A ball-bearing roller is clamped flat on a steel plate, and its turning outer ring would rub there. A spacer is needed under the part that stands still.

- Inner ring: 20 mm bore, 26.5 mm outside. A seal that turns with the outer ring begins at 26.9 mm, 0.5 mm back from the inner ring's face. The outer ring's own face begins at 42.5 mm, in the same plane as the inner ring's.
- A sleeve fills the bearing's bore and stands on the spacer too; its end face is 19 mm across.
- A 3/8-16 screw (9.525 mm) passes through and clamps the stack with 34 kN, of which 22 kN comes down the sleeve.
- Leave at least 0.3 mm under the outer ring, and add as little height as possible, since the wire's side load tips the stack.
- 1,120 a year, at the lowest price that keeps the thickness even.

Rolled strip already has an even thickness, so the cheapest accurate spacer is a flat ring cut from it. I take hardened spring steel strip 0.5 mm thick, cut by laser and tumbled to remove the burr. No face needs machining. At 1,120 a year a punching die is not worth buying.

The 0.5 mm lifts the outer ring clear of the plate by more than the 0.3 mm asked, and adds little to the lever of the side load.

The outside diameter is 25.4 mm. It supports most of the inner ring and ends 0.75 mm short of the turning seal. The 10 mm hole clears the screw by about 0.24 mm all round. Under the sleeve, 22 kN on some 205 mm² gives 107 MPa, which is light for this steel.

The part in OpenSCAD (millimetres):

```openscad
// Lower washer.

$fn = 96;

IN = 25.4;
WASHER_D = IN;
SHIM_T = 0.5;  // lower washer
SHIM_HOLE = 10;
eps = 0.01;

difference() {
    cylinder(d = WASHER_D, h = SHIM_T);
    translate([0, 0, -eps])
        cylinder(d = SHIM_HOLE, h = SHIM_T + 2 * eps);
}
```
